Please design the corner piece between the arm's elbow joint and its forearm. It turns the arm's line through 90°, and a 4 mm cable with its loose wires is threaded through it.

Datum: the shoulder of the joint's flange, and that flange's axis.

- The flange has a 104 mm spigot, 17.5 mm long, behind a 120 mm shoulder. Six M6 radial threads sit 8.5 mm from the shoulder.
- The forearm's axis crosses the flange's axis 53 mm above the datum. Its 64 mm shoulder lies 80 mm out from the flange's axis. Its 54 mm spigot is 11.5 mm long, with six M4 radial threads 6 mm from the shoulder.
- On both spigots the threads lie at 45, 90 and 135° to either side of the plane of the two axes, with none in that plane.
- Both spigots carry O-rings.

Worst moment: 200 N m. Outdoor use, 40 a year.

The piece is a hollow bend that narrows from 120 to 64 mm. Milling it from solid would waste most of the block, and a cutter cannot reach round the inside of the bend. At 40 a year a die is not worth making. So I sand-cast it in A356 round one core, and mill only the two ends.

The skin sweeps through three round sections, so the outside is flush with both neighbours. It still has two corners where stress gathers. On the inside of the bend the skin turns the 90° within 8 × 4 mm, on a radius of about 3 mm. The ring there, 100 mm outside and 90 mm inside, sees 200,000/33,800 = 6 MPa, and even five times that is well under the 80 MPa or so at which A356 yields as cast. The bend also meets the straight 64 mm neck in a crease of about 25°, which the model leaves sharp: blend it on the pattern with a 5 mm radius. The walls are about 5 mm at the middle of the bend, and thicker toward the ends where the sockets are cut.

The sockets are 104 × 18 mm and 54 × 12 mm, each 0.5 mm deeper than its spigot, so the shoulders meet first. A 0.8 mm chamfer lets the O-rings in uncut. Countersunk radial holes keep the screw heads about flush with the skin.

The smaller mouth, 64 mm outside and 54 mm inside, is the weakest ring. At 200 N m it sees 200,000/12,700 = 16 MPa before the screw holes.

The model, in CadQuery:

```python
"""Elbow."""

import math
import cadquery as cq

LARGE_D = 120
LARGE_SOCKET_L = 18
LARGE_PORT_SCREW = 6
LARGE_SCREW_IN = 8.5
SMALL_PORT_D = 64
SMALL_SOCKET = 54
SMALL_SOCKET_L = 12
SMALL_PORT_SCREW = 4
SMALL_SCREW_IN = 6
SOCKET_LEAD = 0.8
PORT_ANGLES = (45, 90, 135, 225, 270, 315)
ELBOW_SOCKET = 104
ELBOW_COLLAR = 17
ELBOW_AXIS = 53
ELBOW_FACE = 80
ELBOW_ROWS = [(0, 60, 17, 120, 98), (45, 62, 20, 100, 90), (90, 68, 21, 64, 48)]  # tilt, the inner corner's x and z, outside and inside diameter
CLEAR = {3: 3.4, 4: 4.5, 5: 5.5, 6: 6.6, 8: 9.0, 10: 11.0}
SUNK_HEAD = 2.24  # ISO 10642: head diameter over thread diameter


def turned(points):
    """A solid of revolution about Z from its (radius, z) profile."""
    return cq.Workplane("XZ").polyline(points).close().revolve(360, (0, 0), (0, 1)).val()


def sunk(d, depth):
    """Clearance hole and countersink for an ISO 10642 screw."""
    hole, head = CLEAR[d] / 2, SUNK_HEAD * d / 2
    return turned([(0, 0.5), (head + 0.5, 0.5), (hole, hole - head), (hole, -depth), (0, -depth)])


def socket(d, depth):
    """Room for a spigot, with a lead-in at its mouth."""
    return turned([(0, 0), (d / 2 + SOCKET_LEAD, 0), (d / 2, SOCKET_LEAD), (d / 2, depth), (0, depth)])


def radial(d, z, angles=PORT_ANGLES):
    """Where the screws that hold a spigot in its socket, or other radial holes, enter a diameter d."""
    return [cq.Location((0, 0, 0), (0, 0, 1), angle) * cq.Location((d / 2, 0, z), (0, 1, 0), 90) for angle in angles]


ELBOW_PORT = cq.Location((ELBOW_FACE, 0, ELBOW_AXIS), (0, 1, 0), -90)


def elbow_body(inside, spare=0):
    """The bend from the joint's face to the forearm's port: its skin, or the room in it; spare lengthens both ends."""
    sections = []
    for row in ELBOW_ROWS:
        tilt, x, z, outer, _ = row
        c, s = math.cos(math.radians(tilt)), math.sin(math.radians(tilt))
        plane = cq.Plane(origin=(x - outer / 2 * c, 0, z + outer / 2 * s), xDir=(-c, 0, s), normal=(s, 0, c))
        sections.append(cq.Workplane(plane).circle(row[3 + inside] / 2))
    bend = cq.Solid.makeLoft([section.val() for section in sections])
    return (
        cq.Workplane(obj=bend)
        .union(sections[0].extrude(-ELBOW_COLLAR - spare))
        .union(sections[-1].extrude(ELBOW_FACE - ELBOW_ROWS[-1][1] + spare))
    )


elbow = elbow_body(False).cut(elbow_body(True, 2))
elbow = elbow.cut(socket(ELBOW_SOCKET, LARGE_SOCKET_L))
elbow = elbow.cut(socket(SMALL_SOCKET, SMALL_SOCKET_L).moved(ELBOW_PORT))

screw = sunk(LARGE_PORT_SCREW, (LARGE_D - ELBOW_SOCKET) / 2 + 1)
for place in radial(LARGE_D, LARGE_SCREW_IN):
    elbow = elbow.cut(screw.moved(place))

screw = sunk(SMALL_PORT_SCREW, (SMALL_PORT_D - SMALL_SOCKET) / 2 + 1)
for place in radial(SMALL_PORT_D, SMALL_SCREW_IN):
    elbow = elbow.cut(screw.moved(ELBOW_PORT * place))

result = elbow
```
